A gear motor works inside a sealed aluminium tube of 54 mm bore, with pool water outside. It loses about 100 W at its rating, and the air in the tube will not carry that away. Distances are from the joint between gearbox and motor.
- Gearbox: 42 mm diameter, reaching 55 mm back.
- Motor: a fixed base of 42 mm, 7 mm long, then a spinning bell of 40 mm that ends at 45 mm.
- The motor's terminals stand out on top of the base, 11 mm wide, to a radius of 25.5 mm.
- Three 3 mm wires run forward from them past the bell and must never touch it. More loose wire lies beyond the bell's end.
- Along the bottom a 2 mm lead must pass, and any leaked water.
- The part must stay put on the gearbox, yet come off for repair.
- Two a year.

Heat has to cross from a 42 mm body to a 54 mm bore, so I fill that space with aluminium. It is turned in one chucking, to keep both gaps even: 0.05 mm on the gear motor and 0.15 mm in the tube, both filled with heat-sink paste. The thick land covers 30 mm of gearbox and the 7 mm motor base. Over that 37 mm, with paste of 1 W/m K, 100 W costs about 3 K in the outer gap.

Ahead of the base the outside drops to 46 mm. That leaves 4 mm beside it for the 3 mm wires. The remaining wall, about 2 mm, is a guard round the bell, with 1 mm of air, and its closed end keeps the loose wire off.

A 13 mm slot on top lets the terminals through, with 1 mm to spare on each side and in front. Its end is square, with 1.5 mm corners for a 3 mm cutter. A fully round end that clears the terminals would run 4 mm into the guard and cut right through the wall. That window, up to 12 mm wide, would lie just under the three wires, and a slack one could reach the bell. The square end leaves a slit of 1 mm, which a 3 mm wire can't enter. A shallower 8 mm groove below takes the lead and any water. One M4 set screw holds the jacket on the gearbox.

The model, in CadQuery:

```python
"""Motor jacket. Leads the heat of the motor's base and of the gearbox to the wet tube, and shuts the bell off from the wires. z = 0 is the motor's base."""

import cadquery as cq

TUBE_ID = 54
GEARBOX_D = 42
MOTOR_BASE = 7
MOTOR_L = 45
JACKET_D, JACKET_BORE, JACKET_SEAT = TUBE_ID - 0.3, GEARBOX_D + 0.1, 30  # both gaps are filled with heat-sink paste
GUARD_D, GUARD_L, GUARD_WALL = 46, MOTOR_L + 4, 2  # the jacket's closed end, over the bell
JACKET_SLOTS = {-1: (13, 19, MOTOR_BASE + 1), 1: (8, 23.2, MOTOR_BASE + 3)}  # above for the terminals, below for a lead and for leaked water: width, floor, end
JACKET_SLOT_R = 1.5  # corners of the square ends; a round end above would bare the bell under the wires
SIDES = (-1, 1)


def jacket_slot(side):
    wide, floor, end = JACKET_SLOTS[side]
    return (
        cq.Workplane("XY")
        .box(JACKET_D / 2, wide, end + 2 * JACKET_SEAT)  # runs out past the jacket's open end
        .edges("|X")
        .fillet(JACKET_SLOT_R)
        .translate((side * (floor + JACKET_D / 4), 0, end / 2 - JACKET_SEAT))
    )


JACKET_SCREW = (0, JACKET_D / 2, -JACKET_SEAT / 2)

r, bore, guard = JACKET_D / 2, JACKET_BORE / 2, GUARD_D / 2
jacket = (
    cq.Workplane("XZ")
    .polyline([(bore + 0.5, -JACKET_SEAT), (r - 0.5, -JACKET_SEAT), (r, 0.5 - JACKET_SEAT), (r, MOTOR_BASE - 1), (r - 1, MOTOR_BASE), (guard, MOTOR_BASE),
               (guard, GUARD_L - 1), (guard - 1, GUARD_L), (0, GUARD_L), (0, GUARD_L - GUARD_WALL), (bore, GUARD_L - GUARD_WALL),
               (bore, 0.5 - JACKET_SEAT)])
    .close()
    .revolve(360, (0, 0, 0), (0, 1, 0))
)
for side in SIDES:
    jacket = jacket.cut(jacket_slot(side))
jacket = jacket.cut(cq.Workplane("XZ", origin=JACKET_SCREW).circle(4 / 2).extrude(r - bore + 1))

result = jacket
```
